Three equal spur gears stand in a row on the side of a robot's hand. The middle one runs on a fixed pin, and this is the pin. Heights are from the machined face of the housing.

- Housing: aluminium, with a 12 mm hole 20 mm deep. It cannot be reached from behind.
- Bearing inside the gear: bore 15 mm, from 6 to 15 mm high, inner ring 20.4 mm outside. It must be held endwise and come off for service.
- Load: both neighbours push the gear the same way, together 1,100 N at peak, 10.5 mm above the face. It reverses.
- The cover's inside lies at 23 mm. Its grease plug, right over the pin, reaches down to 21 mm.
- Grease all round.
- 600 pins a year.

A blind hole in aluminium leaves no place for a nut, so the pin is pressed in. Its spigot is 14 mm long and ground to 12.04 mm, which gives 0.04 mm of interference.

The root of the spigot is the weakest place. There 1,100 N at 10.5 mm makes 11.6 N m, and a 12 mm round takes that at 68 MPa. The corner under the collar is sharp and can treble that, to about 200 MPa. Quenched and tempered 42CrMo4 bears some 400 MPa in both directions, which still leaves a reserve of two.

Above the face a 20 mm collar, 6 mm high, does two jobs. It stops the pin at the right depth, and it carries the bearing's inner ring without touching the rest of the bearing. The 15 mm seat follows, with a circlip groove at 15 mm, right behind the bearing. The pin ends at 18.5 mm, 4.5 mm under the cover and 2.5 mm under its grease plug. It is turned from bar in two chuckings.

The part in CadQuery (millimetres):

```python
"""Idler pin."""

import cadquery as cq

EDGE = 0.5
PRESS = 0.04  # pressed ends are so much over their bores

B6002_D, B6002_WIDTH = 15, 9
CIRCLIP_THICKNESS, CIRCLIP_GROOVE = 1, 14.3  # DIN 471

ARM_FACE = 80
IDLER_SPIGOT = 12
SPUR_FROM = ARM_FACE + 3
IDLER_LIP = 3
IDLER_BEARING_Z = SPUR_FROM + IDLER_LIP - ARM_FACE

# Collar
pin = cq.Workplane("XY").circle(10).extrude(IDLER_BEARING_Z).edges("%CIRCLE").chamfer(EDGE)

# Bearing seat
pin = (
    pin.faces(">Z").workplane()
    .circle(B6002_D / 2).extrude(12.5)
    .faces(">Z").edges().chamfer(EDGE)
)

# Pressed spigot
pin = (
    pin.faces("<Z").workplane()
    .circle((IDLER_SPIGOT + PRESS) / 2).extrude(14)
    .faces("<Z").edges().chamfer(EDGE)
)

# Groove for the retaining ring
groove = (
    cq.Workplane("XY", origin=(0, 0, IDLER_BEARING_Z + B6002_WIDTH))
    .circle(B6002_D / 2 + 1)
    .circle(CIRCLIP_GROOVE / 2)
    .extrude(CIRCLIP_THICKNESS + 0.1)
)

result = pin.cut(groove)
```
